- Tub of a drone's slide-out battery pack, which is also the rear belly. It leaves toward −y.
- Datum: y forward from the rotors' middle, z up from the floor.
- Airframe: deck underside z 21. Front belly ends at y 5.5, 30 wide at z 21, 27 at z 6. Its floor, top z 6.75, has a 10 wide ramp rising forward to z 7.85, then dropping at y 9.5. A post 6.6 wide stands on the floor from y 12.7 forward.
- Lid: underside z 20.05, behind y −1.9. A lip 1.4 deep is welded inside the tub's walls; rails on top carry the pack on the deck.
- Cell: 20 × 33 × 9, centred at y −25, z 13.4, between foam pads. Its front 3 mm is a protection board, only 16 wide and from z 9.4 to 14.4.
- Board: 25.8 × 7.6 × 0.8, underside z 16.1, y −10.4 to −2.8. Sockets face forward: 8 wide at x 0, 7.5 wide at x 8.1.
- Loads: charging plug at x 8.1, 30 N in, 20 N out. Thumb release near 5 N.
- Drops of 1 m; 200,000 a year.

The ramp invites a latch in one piece with the tub. An arm 14 wide and 0.9 mm thick starts under the front wall, and its tooth drops 0.9 mm behind the ramp, 11.5 mm from the root. Pressed 6.5 mm from the root, with E = 1.2 GPa, it frees at 6EIδ/(a²(3L − a)) = 4.7 N and bends at about 16 MPa. That suits impact-grade PP, injection moulded. Two gussets back the root. There is no over-travel stop.

The plug must not push the board into the soft cell. Two stops stand behind the board; the right one takes about 26 of the 30 N, so each has a 0.9 mm brace. For the pull, the board meets the front wall, and a tie joins that wall to the right stop.

Walls are 0.75 mm, for low mass. Ribs place the cell. A 1.5 mm grip rib under the tail gives fingers something to pull.

The model, in build123d:

```python
"""Battery case."""

import math
from functools import cache
from build123d import *

WIDTH, LENGTH, HEIGHT = 140, 113, 47
WALL = 0.75
DECK_Z = 21
RIM_Z = 28.5
NOSE, TAIL, TAIL_CORNER = (9.5, 54.8), -52.7, (8.5, -52.1)
FLANK = [(13.5, 52.4), (15.3, 34), (15.8, 5), (15.3, -25), (14.3, -47)]  # the body's side at z 28.5, where it is widest
SIDE_LEAN = 0.1
TAIL_LEAN = 0.22
TOP_LEAN = 0.03
BELLY_Z, BELLY_R = 6, 3
CHIN, CHIN_R = [(20, BELLY_Z), (56, 25)], 25
SEAM_LEAN = 3
PLAY = 0.1
PACK_Y, PACK_GAP, PACK_TOP = 5.5, 0.3, DECK_Z - 0.2
LID_Z, BELLY_FLOOR = PACK_TOP - WALL, BELLY_Z + WALL
PAD_W, PAD_ROOT, PAD_H, GRIP_Y, GRIP = 14, -7.5, 0.7, -41, (12, 1.6, 1.5)
PACK_FACE = -1.9  # front wall of the cell's closed room; the latch's slits lie wholly ahead of it
LATCH_T = 0.9
LATCH_END = 12.4
LATCH_PLAY = 0.35
LATCH_ROOT = PACK_FACE + 0.2, BELLY_Z - PAD_H + LATCH_T / 2
DETENT_Y = 9.5
DETENT_TOP = 7.85
TOOTH_Z = BELLY_FLOOR + 0.2
CELL, CELL_Y, CELL_Z, CELL_BOARD = (20, 33, 9), -25, 8.9, (16, 3, 5)
POUCH_YS = CELL_Y - CELL[1] / 2, CELL_Y + CELL[1] / 2 - CELL_BOARD[1]
PACK_BOARD_X, PACK_BOARD_Y, PACK_BOARD_Z = 12.9, (-10.4, -2.8), 16.1
BRACE_X, BRACE_T, PEG_ROOM = 11.1, 0.9, 0.8  # webs take the push and pull of the plugs past the cell, and leave room for the charging socket's pegs
PACK_SOCKET = (8, 5.5, 3.1)
USB_X = 8.1
USB_SOCKET = (7.5, 5, 2.45)
BOARD_T = 0.8
PACK_BOARD_TOP = PACK_BOARD_Z + BOARD_T


def tan(angle):
    return math.tan(math.radians(angle))


def flip_x(p):
    return (-p[0], *p[1:])


def level(z):
    return Plane.XY.offset(z)


def block(xs, ys, zs, draft=0.0):
    """A block that narrows by the draft from the first height to the second."""
    lean = abs(zs[1] - zs[0]) * tan(draft)
    rims = [Wire.make_polygon([(xs[0] + d, ys[0] + d, z), (xs[1] - d, ys[0] + d, z), (xs[1] - d, ys[1] - d, z), (xs[0] + d, ys[1] - d, z)]) for z, d in zip(zs, (0, lean))]
    return Solid.make_loft(rims, ruled=True)


def across(half):
    return -half, half


def paired(solid):
    return [solid, solid.mirror(Plane.YZ)]


def body_plan(inset, z):
    """The body's outline at a height: widest at z 28.5."""
    side = inset + ((RIM_Z - z) * SIDE_LEAN if z < RIM_Z else (z - RIM_Z) * TOP_LEAN)
    tail = inset + ((RIM_Z - z) * TAIL_LEAN if z < RIM_Z else (z - RIM_Z) * TOP_LEAN)
    flank = [(x - side, y) for x, y in FLANK]
    flank[0], flank[-1] = (flank[0][0], flank[0][1] - side * 0.6), (flank[-1][0], flank[-1][1] + inset * 0.5 + (tail - inset) * 1.15)
    nose, corner = (NOSE[0] - 3, NOSE[1] + 1.8 - side * 1.2), (TAIL_CORNER[0] - side * 0.3, TAIL_CORNER[1] + tail)
    with BuildSketch(level(z)) as plan:
        with BuildLine():
            Polyline(flip_x(flank[0]), flip_x(nose), nose, flank[0])
            Spline(flank)
            Line(flank[-1], corner)
            ThreePointArc(corner, (0, TAIL + tail), flip_x(corner))
            Line(flip_x(corner), flip_x(flank[-1]))
            Spline([flip_x(p) for p in flank[::-1]])
        make_face()
    return plan.sketch


@cache
def hull(inset):
    """The body below z 28.5: chin, belly and tail."""
    with BuildPart() as hull:
        loft([body_plan(inset, BELLY_Z - 1), body_plan(inset, RIM_Z)], ruled=True)
        with BuildSketch(Plane.YZ) as side:
            Polygon((-LENGTH, BELLY_Z), *CHIN, (CHIN[1][0] + 4, CHIN[1][1] + 2.1), (CHIN[1][0] + 4, HEIGHT), (-LENGTH, HEIGHT), align=None)
            fillet(side.vertices().sort_by_distance((*CHIN[0], 0))[0], CHIN_R)
            if inset:
                offset(amount=-inset, kind=Kind.INTERSECTION)
        extrude(amount=WIDTH / 2, both=True, mode=Mode.INTERSECT)
        under = [f for f in hull.faces() if f.normal_at().Z < -0.7]
        fillet([e for f in under for e in f.edges() if abs((e @ 0.5).X) > 1 and (e @ 0.5).Y < FLANK[0][1] - 1 or (e @ 0.5).Y < -40], BELLY_R - inset)
    return hull.part


def pack_space(gap, top):
    """All that lies behind the belly's seam and under a height."""
    with BuildPart() as space:
        with BuildSketch(Plane.YZ):
            Polygon(*[(PACK_Y - gap + (DECK_Z - z) * tan(SEAM_LEAN), z) for z in (0, top)], (-LENGTH, top), (-LENGTH, 0), align=None)
        extrude(amount=WIDTH / 4, both=True)
    return space.part


def latch_profile():
    """The latch from its root: the top of its arm and tongue, then round the tooth and back under the pad."""
    pad, tooth, over = BELLY_Z - PAD_H, DETENT_Y + LATCH_PLAY, DETENT_TOP + 0.15
    top = [(PACK_FACE, BELLY_FLOOR + 0.1), (PACK_FACE + 0.7, pad + LATCH_T), (PACK_Y - 1.2, pad + LATCH_T), (PACK_Y - 1.1, over - 0.5), (PACK_Y + 0.4, over + LATCH_T), (LATCH_END, over + LATCH_T)]
    under = [(LATCH_END, over + 0.3), (tooth + 0.4, TOOTH_Z), (tooth, TOOTH_Z), (tooth, over), (PACK_Y + 1, over), (PACK_Y + 0.1, over - 0.9), (PACK_Y, pad), (PAD_ROOT, pad), (PAD_ROOT - 1.2, BELLY_Z + 0.1)]
    return top + under


def socket_notch(play, zs):
    """The place of the blade socket and the charging socket in the pack's front wall."""
    return block((-PACK_SOCKET[0] / 2 - play, USB_X + USB_SOCKET[0] / 2 + play), (PACK_FACE - 3, PACK_FACE + 1), zs)


def pack_web(crest, top):
    """A web along the pack's right side, from the floor up to a crest of points in y and z."""
    with BuildPart() as web:
        with BuildSketch(Plane.YZ.offset(BRACE_X)):
            Polygon((crest[0][0], BELLY_Z), *crest, (crest[-1][0], BELLY_Z), align=None)
        extrude(amount=BRACE_T, both=True)
        add(block((BRACE_X - BRACE_T / 2, BRACE_X + BRACE_T / 2), across(LENGTH), (top, BELLY_Z), -0.6), mode=Mode.INTERSECT)
    return web.part


@cache
def make_battery_case():
    rib, shoulder = 0.75, CELL_BOARD[0] / 2 + 0.8
    stop_y, stop_top = PACK_BOARD_Y[0] - PLAY, PACK_BOARD_TOP + 0.6
    side_ys, side_top = (POUCH_YS[0] + 5, POUCH_YS[1] - 7), CELL_Z + 4
    stop, wall, low = stop_y - rib / 2, PACK_FACE - WALL / 2, PACK_BOARD_Z - PEG_ROOM
    brace = pack_web([(stop, stop_top), (stop - 2, stop_top), (side_ys[1] + rib / 2, side_top), (side_ys[1], side_top)], stop_top)
    tie = pack_web([(wall, PACK_BOARD_Z), (wall - 1, PACK_BOARD_Z), (wall - 1 - PEG_ROOM, low), (stop, low)], stop_top)
    with BuildPart() as gusset:
        with BuildSketch(Plane.YZ):
            ledge = PACK_BOARD_Y[1] - 0.7
            Polygon((PACK_FACE - 0.3, BELLY_Z), (PACK_FACE - 0.3, PACK_BOARD_Z), (ledge, PACK_BOARD_Z), (ledge - 0.1, CELL_Z + 2), (PAD_ROOT - 2, BELLY_Z), align=None)
        extrude(amount=rib, both=True)
        add(block(across(rib / 2), across(LENGTH), (PACK_BOARD_Z, BELLY_Z), -0.6), mode=Mode.INTERSECT)
    with BuildPart() as room:
        add(hull(WALL))
        # Front wall, with two gussets that stiffen the latch's root and carry the board's front edge
        add(block(across(WIDTH / 4), (PACK_FACE - WALL, PACK_FACE), (LID_Z, BELLY_Z), -0.6), mode=Mode.SUBTRACT)
        add(paired(gusset.part.moved(Location((PAD_W / 4, 0)))), mode=Mode.SUBTRACT)
        # Nest of the board: a ledge and a guide on each side, and behind it two stops, which also hold the cell's shoulders
        y = PACK_BOARD_Y[0] + 2.2
        add(paired(block((BRACE_X, WIDTH / 4), (y - rib / 2, y + rib / 2), (PACK_BOARD_Z, BELLY_Z), -0.6)), mode=Mode.SUBTRACT)
        add(paired(block((PACK_BOARD_X + PLAY, WIDTH / 4), (y - rib / 2, y + rib / 2), (PACK_BOARD_Z, PACK_BOARD_TOP))), mode=Mode.SUBTRACT)
        add(paired(block((shoulder, WIDTH / 4), (stop_y - rib, stop_y), (stop_top, BELLY_Z), -0.6)), mode=Mode.SUBTRACT)
        # A brace behind each stop, and under the charging socket a tie from the stop to the front wall
        add([*paired(brace), tie], mode=Mode.SUBTRACT)
        # Ribs beside and behind the cell
        for y in side_ys:
            add(paired(block((CELL[0] / 2 + 0.5, WIDTH / 4), (y - rib / 2, y + rib / 2), (side_top, BELLY_Z), -0.6)), mode=Mode.SUBTRACT)
        add(block(across(WIDTH / 4), (POUCH_YS[0] - 0.5 - rib, POUCH_YS[0] - 0.5), (CELL_Z + 3, BELLY_Z), -0.6), mode=Mode.SUBTRACT)
    with BuildPart() as case:
        add(hull(0))
        add(room.part, mode=Mode.SUBTRACT)
        add(pack_space(PACK_GAP, PACK_TOP), mode=Mode.INTERSECT)
        add(lid_space(), mode=Mode.SUBTRACT)
        add(socket_notch(PLAY, (PACK_BOARD_TOP - PLAY, PACK_TOP)), mode=Mode.SUBTRACT)
        # Latch: a pad between two slits, whose tongue reaches into the front belly
        add(block(across(PAD_W / 2 + 1), (LATCH_ROOT[0], LATCH_END), (0, BELLY_FLOOR + 0.1)), mode=Mode.SUBTRACT)
        with BuildSketch(Plane.YZ):
            Polygon(*latch_profile()[::-1], align=None)
        extrude(amount=PAD_W / 2, both=True)
        # Grip rib under the tail
        add(block(across(GRIP[0] / 2), (GRIP_Y - GRIP[1] / 2, GRIP_Y + GRIP[1] / 2), (BELLY_Z + 0.1, BELLY_Z - GRIP[2]), 8))
    return case.part


def lid_space(gap=0.0):
    return block(across(WIDTH / 4), (-LENGTH, PACK_FACE - gap), (LID_Z, HEIGHT))


result = make_battery_case()
```
